When a breaker's contacts part under a short circuit of up to 20 kA, they draw an arc. A stack of eight plates in each of three poles must pull it off the contacts, split it and cool it. This is one plate. Heights run along it from the centre line of its side slots.

- Side cheeks: insulating, 2 mm thick, inner faces 20.6 mm apart. Each has a slot 8.2 × 1.7 mm for every plate.
- The stack must hold together before it goes into the breaker.
- Neighbouring plates: 3.75 mm apart along the stack, all tilted 20°.
- Contact arm: 10 mm wide. It swings through the stack from below, and its end rises to the centre line.
- Room: 16 mm above the line, 17 mm below it, and 0.9 mm outside each cheek.
- 720,000 a year.

The plate has to attract the arc, so it must be magnetic: DC01 steel, nickel plated. At 720,000 a year each one is blanked in a single stroke.

- **Notch.** It is 13 mm wide, which leaves the arm 1.5 mm a side. Above the arm's end it narrows to 3 mm. Steel on three sides draws the arc up into this neck, away from the contacts.
- **Body.** Above the notch stand 12 mm of full-width steel, which split the arc and take up its heat. Without its tabs, the plate is 20.6 × 28.5 mm.
- **Thickness.** At 1.5 mm, the tilted plates keep gaps of 2 mm (3.75 × cos 20° − 1.5).
- **Tabs.** One 8 mm tab a side passes through the cheek. Its end is staked out to 9.2 mm, wider than the 8.2 mm slot, so the stack holds together without screws. The staked end stands 0.6 mm proud, inside the 0.9 mm allowed.

CAD program (CadQuery, mm):

```python
"""Arc plate, drawn as it is after staking.

It is blanked with straight tabs, 8 mm wide, that pass through the cheeks and stand 0.72 mm out of them, with corners of 0.75 mm radius.
"""

import cadquery as cq

PLATE_T = 1.5
PLATE_W = 20.6
TAB = 8
CHEEK_T = 2


def mirrored(*corners):
    """The corners of one half and their mirror image about the y axis."""
    return [*corners, *[(-x, y) for x, y in reversed(corners)]]


half, cheek = PLATE_W / 2, PLATE_W / 2 + CHEEK_T
end = [(cheek, TAB / 2), (cheek, TAB / 2 + 0.6), (cheek + 0.6, TAB / 2 + 0.6)]
tab = [(half, TAB / 2), *end]

corners = mirrored((1.5, 3.5), (6.5, 0.8), (6.5, -13), (half, -13),
                   *[(x, -y) for x, y in tab], *reversed(tab), (half, 15.5))

result = (
    cq.Workplane("XY")
    .polyline(corners).close()
    .extrude(PLATE_T)
    .edges("|Z and (>Y or <Y)").fillet(1)
    .edges("|Z").edges(cq.selectors.BoxSelector((-2, 3, -1), (2, 4, PLATE_T + 1))).fillet(1)
    .edges("|Z").edges(cq.selectors.BoxSelector((-7, 0.5, -1), (7, 1.1, PLATE_T + 1))).fillet(1.5)
)
```
